Needed: a see-through guard behind the goal of a small foosball table, which stops the ball and sends it down into a tray. Zero is the outer top edge of the end panel, in the middle of the goal.

- The panel's top is flat and 15 mm deep. A score rail, 146 mm long, clamps the guard there with two 3 mm screws at ±65 mm, 7.5 mm in from the edge.
- The goal spans ±87 mm, from 23 to 76 mm down.
- The tray's front wall has its inner face 58.5 mm out, and its rim is 85 mm down. The floor is at least 103 mm down.
- The tray's end wall has its inner face at +102.5 mm. A cheek rises from it, with its top edge running from 24 out and 28 down to 54 out and 85 down.
- Toward the minus side the tray goes on to −195 mm, where its end wall has its inner face at −192.5 mm. At least 70 mm of it must stay open for fingers.
- The ball is 35 mm across, weighs 24 g and may arrive hard.
- 60,000 a year.

A cloth net would need a frame. I mould a stiff lattice in polypropylene instead, 1.5 mm thick, which bends under a hard shot and springs back.

From the side it is one bent strip: a flat flange under the rail, two slopes that turn the ball downward, and an upright foot. The foot ends 100 mm down, 15 mm below the tray's rim and about 0.5 mm from its front wall, so it needs no fastening. Its lower edge is bevelled to find its way in.

The strip spans ±111 mm, which covers the goal and leaves 81.5 mm of tray open. On the plus side it narrows to 101.5 mm beyond the flange, to clear the tray's end wall and cheek.

The mould opens at 45° to the flange. Both slopes then face the pull within 20°, so the diamonds, 12.6 by 21 mm in pitch, form without slides. Strands 3.2 mm wide are fed from a plain border. The two screw holes run along the same pull.

CAD program (CadQuery, mm):

```python
"""Net."""

import math
import cadquery as cq

BOARD = 15
TRAY_OUT = 61
TRAY_WALL = 2.5
NET_T, NET_HALF, NET_NOTCH, NET_TILT = 1.5, 111, 9.5, 45
NET_FOOT = TRAY_WALL + 0.5 - TRAY_OUT
NET_PATH = [(BOARD, NET_T), (-7, NET_T), (-35, -32), (NET_FOOT, -81), (NET_FOOT, -100)]  # its foot hangs deep inside the tray's rim
NET_BENDS = (15, 150, 10)
MESH_COLUMNS, MESH_ROWS, MESH_W, MESH_H, STRAND, MESH_START = 14, 4, 12.6, 21, 3.2, 11.5
NET_HOLE, NET_LEAD = 4, 1
RAIL_SCREW_YS = (-65, 65)


def bend_arcs(inset):
    """Start, middle and end of each bend's arc, inset from the net's path."""
    points = [cq.Vector(x, y) for x, y in NET_PATH]
    arcs = []
    for before, corner, after, radius in zip(points, points[1:], points[2:], NET_BENDS):
        along, onward = (corner - before).normalized(), (after - corner).normalized()
        half_turn = along.getAngle(onward) / 2
        setback = radius * math.tan(half_turn)
        center = corner + (onward - along).normalized() * (radius / math.cos(half_turn))
        on_path = (corner - along * setback, corner, corner + onward * setback)
        arcs.append([center + (p - center).normalized() * (radius - inset) for p in on_path])
    return arcs


def net_body():
    """The net's side view, extruded and tilted so that its mesh faces up."""
    body = cq.Workplane("XZ", origin=(0, NET_HALF, 0)).moveTo(*NET_PATH[0])
    for start, middle, end in bend_arcs(0):
        body = body.lineTo(start.x, start.y).threePointArc((middle.x, middle.y), (end.x, end.y))
    body = body.lineTo(*NET_PATH[-1]).lineTo(NET_FOOT + NET_T, NET_PATH[-1][1])
    for start, middle, end in reversed(bend_arcs(NET_T)):
        body = body.lineTo(end.x, end.y).threePointArc((middle.x, middle.y), (start.x, start.y))
    body = body.lineTo(BOARD, 0).close().extrude(2 * NET_HALF)
    return body.rotate((0, 0, 0), (0, 1, 0), NET_TILT)


def tilted_x(x, z):
    """Where a point of the side view comes to lie along X."""
    tilt = math.radians(NET_TILT)
    return x * math.cos(tilt) + z * math.sin(tilt)


opening = 1 - STRAND * math.hypot(MESH_W, MESH_H) / (MESH_W * MESH_H)
half_w, half_h = opening * MESH_W / 2, opening * MESH_H / 2
diamond = [(0, -half_w), (half_h, 0), (0, half_w), (-half_h, 0), (0, -half_w)]
mesh = (
    cq.Sketch()
    .rarray(MESH_H, MESH_W, MESH_ROWS, MESH_COLUMNS + 1)
    .polygon(diamond)
    .reset()
    .rarray(MESH_H, MESH_W, MESH_ROWS + 1, MESH_COLUMNS)
    .polygon(diamond)
    .reset()
    .rect(MESH_ROWS * MESH_H, MESH_COLUMNS * MESH_W, mode="i")
)
mesh_cutter = (
    cq.Workplane("XY", origin=(-MESH_START - MESH_ROWS * MESH_H / 2, 0, -NET_HALF))
    .placeSketch(mesh)
    .extrude(2 * NET_HALF)
)
screw_holes = (
    cq.Workplane("XY", origin=(0, 0, -NET_HALF))
    .pushPoints([(tilted_x(BOARD / 2, NET_T / 2), y) for y in RAIL_SCREW_YS])
    .circle(NET_HOLE / 2)
    .extrude(2 * NET_HALF)
)
# narrower where the tray ends
notch = cq.Workplane("XY", origin=(-NET_T - NET_HALF, NET_HALF, 0)).box(2 * NET_HALF, 2 * NET_NOTCH, 2 * NET_HALF)
# bevel that leads the foot into the tray
lead = cq.Workplane("XY", origin=(tilted_x(*NET_PATH[-1]), 0, 0)).box(2 * NET_LEAD, 3 * NET_HALF, 2 * NET_HALF)

result = net_body().cut(lead).cut(notch).cut(screw_holes).cut(mesh_cutter)
```
